A mist nozzle on a window cleaning robot's water tank uses a 13.8 mm vibrating mesh plate in a soft ring, 15 mm across and 2.5 mm thick; this part must squeeze that ring to 2.0 mm against the tank and let the mist out. Take the nozzle's axis and the tank's flat face as datum. The tank offers two 1.85 mm pilots for 2.2 mm tapping screws, 8.2 mm to each side and 6.4 mm below the axis. Above, a hood of 23.1 mm bore has a lip, its edge 9.3 to 9.7 mm over the axis. The lip's back lies on a plane that starts 8.6 mm over the axis at 3.6 mm off the face, and slopes back toward the face at 35 degrees as it rises. Room ends 3.9 mm off the face and 11 mm below the axis. Two wires leave downward, everything gets wet, and 120,000 are needed yearly.

An even squeeze decides whether the nozzle leaks, so the part must be stiff and keep its size when wet. Glass-filled PBT takes up far less water than nylon, and moulding forms the seat and holes together.

A seat 15.4 mm wide and 2.0 mm deep sets the ring's squeeze once the back touches the tank. The top has a 35 degree bevel that slides under the hood's lip and is wedged toward the tank. Two screws then pull down the foot, so the ring is held from both sides with only two fasteners. Their lugs are 1.8 mm thick under the heads, which sink into 4.5 mm recesses. The lugs' 2.5 mm holes leave these screws, up to 2.24 mm over the thread, 0.13 mm each way. Holes of 2.3 mm would leave only 0.03 mm. That is less than the holes and pilots can be trusted to match, and a thread that bites in the lug can't pull it down. The recesses leave the 4.2 mm heads 0.15 mm each way, so a head doesn't touch before its thread does. This play could also let the part sit 0.13 mm low, with 0.09 mm between bevel and lip, so it must be pushed up under the lip while the screws are driven.

The mist leaves through a 4.4 mm hole that flares to 9.2 mm at the front, so the spreading jet doesn't wet a long bore. A 2.4 mm wide channel at the foot lets the wires out without pinching them. The foot is cut flat 9.5 mm below the axis, inside the room given.

CAD program (CadQuery, mm):

```python
"""Nozzle holder. Its top lies under the hood's lip and its foot under two screws, so the seal is clamped from both sides.
The origin is on the nozzle's axis at the holder's front: the tank's face lies at z = -3.6, z points out with the mist and y up."""

import math
import cadquery as cq

def tan(a):
    return math.tan(math.radians(a))


NOZZLE_DIP = 35
HOLDER_R, HOLDER_T, HOLDER_LUG, HOLDER_SCREWS = 11.4, 3.6, 1.8, [(-8.2, -6.4), (8.2, -6.4)]
HOOD_R = 13.4
HOOD_LIP = 8.6
RING_D = 15
RING_SEAT = 2


def over_holder():
    """The room of the hood's lip, whose sloping back wedges the holder's bevel on the seal."""
    return (
        cq.Workplane("YZ")
        .polyline([(HOOD_LIP, 0), (HOOD_R, 0), (HOOD_R, (HOOD_LIP - HOOD_R) * tan(NOZZLE_DIP))])
        .close()
        .extrude(HOOD_R, both=True)
    )


back = cq.Workplane("XY", origin=(0, 0, -HOLDER_T))

lugs = back.pushPoints(HOLDER_SCREWS).circle(3.1).extrude(HOLDER_T - 0.8)
rim = cq.Workplane("XY", origin=(0, 0, -1)).circle(HOLDER_R - 2).extrude(1).faces(">Z").edges().chamfer(0.8)
ring = back.circle(RING_D / 2 + 0.2).extrude(RING_SEAT)
orifice = (
    cq.Workplane("XZ")
    .polyline([(0, -2), (2.2, -2), (2.2, -0.45), (4.6, 0), (4.6, 1), (0, 1)])
    .close()
    .revolve(360, (0, 0), (0, 1))
)
leads = back.center(0, -8.5).rect(2.4, 3).extrude(RING_SEAT)

holder = (
    cq.Workplane("XY", origin=(0, 0, -HOLDER_T))
    .circle(HOLDER_R)
    .extrude(HOLDER_T - 0.8)
    .cut(cq.Workplane("XY").box(30, 20, 3 * HOLDER_T).translate((0, -19.5, 0)))
    .union(lugs)
    .union(rim)
    .cut(over_holder())  # bevel
    .cut(ring)
    .cut(orifice)
    .cut(leads)  # for the leads
    .copyWorkplane(cq.Workplane("XY"))
    .pushPoints(HOLDER_SCREWS)
    .cboreHole(2.5, 4.5, HOLDER_T - HOLDER_LUG)  # clear of thread and head
)

result = holder
```
